The light plastic canopy of an unmanned helicopter is held off the side plates at four points and comes off for every refit. Each point needs a stand-off.

- Datum: the side plate's outer face.
- Inward: the plate is 1.9 mm thick with a 3.2 mm hole. Behind it lies an M3 thread at least 7 mm deep, and the part must also clamp the plate to it.
- Outward: a rubber grommet's inner face at 18 mm. An M3 x 12 screw passes through 6 mm of grommet into the part.
- Load: 10 N sideways at the outer end, when the canopy's sides are sprung on.
- Vibration and weather.
- Supply 4,000 a year.

One turned piece replaces a screw and a spacer: a stud at one end clamps the plate, and a thread at the other takes the canopy's screw. It is cut from 6.35 mm aluminium bar with the outside left as drawn, but for two spanner flats.

The body is 18 mm long, to meet the grommet. The stud is 8 mm long, so 6.1 mm of it enters the thread behind the plate without reaching the bottom. Next to the shoulder it is relieved to 2.3 mm over 1.6 mm. That clears the end of the thread and lets the shoulder pull up flat.

The relief is the weakest section. With no help from the shoulder, 10 N at 19.6 mm, the distance to the relief's inner end, would give 164 MPa there, below the alloy's 276 MPa yield. The outer thread is 8 mm deep, for the 6 mm of screw that passes the grommet.

On a round, smooth body no spanner can tighten the stud or hold it while the canopy's screw is undone, and the post can come out with the screw. So the outer 5 mm of the body has two flats, 5.5 mm across, which leave 1.25 mm of wall beside the thread. The stud goes in with medium thread-locking compound, against vibration.

A spanner could also twist the relief off, so the stud is tightened to only 0.25 N m. That clamps the plate with about 420 N and puts at most 207 MPa in the relief, pull and twist together. The shoulder would start to lift at about 0.41 N m of bending; 10 N at 18 mm gives 0.18 N m, so it stays shut and takes the load off the relief.

The part in CadQuery (millimetres):

```python
"""Canopy post. z runs outward from the stud's inner end; the side plate's outer face is at z = 8."""

import cadquery as cq

PITCH = {3: 0.5}
LEAD_IN = 0.3
POST_D = 6.35
POST_LENGTH = 18
POST_OUT, POST_IN = [(3, 6.4), (2.3, 1.6), (POST_D, POST_LENGTH)], (3, 8)
FLATS, FLATS_L = 5.5, 5  # for a spanner: the width across them, and their length from the outer end

(stud_d, stud_length), (neck_d, neck_length), _ = POST_OUT
thread_d, thread_depth = POST_IN

piece = (
    cq.Workplane("XY")
    .circle(stud_d / 2)
    .extrude(stud_length)
    .faces(">Z")
    .workplane()
    .circle(neck_d / 2)
    .extrude(neck_length)
    .faces(">Z")
    .workplane()
    .circle(POST_D / 2)
    .extrude(POST_LENGTH)
    .faces(">Z")
    .edges()
    .chamfer(LEAD_IN)
)

# Blind thread, with the core hole two pitches deeper
piece = (
    piece.faces(">Z")
    .workplane()
    .hole(thread_d, thread_depth)
    .faces(">Z")
    .workplane()
    .hole(thread_d - PITCH[thread_d], thread_depth + 2 * PITCH[thread_d])
)

# The stud is tightened to 0.25 N m by these flats, with medium thread-locking compound
piece = (
    piece.faces(">Z")
    .workplane()
    .pushPoints([(way * (FLATS + POST_D) / 2, 0) for way in (-1, 1)])
    .rect(POST_D, 2 * POST_D)
    .cutBlind(-FLATS_L)
)

result = piece
```
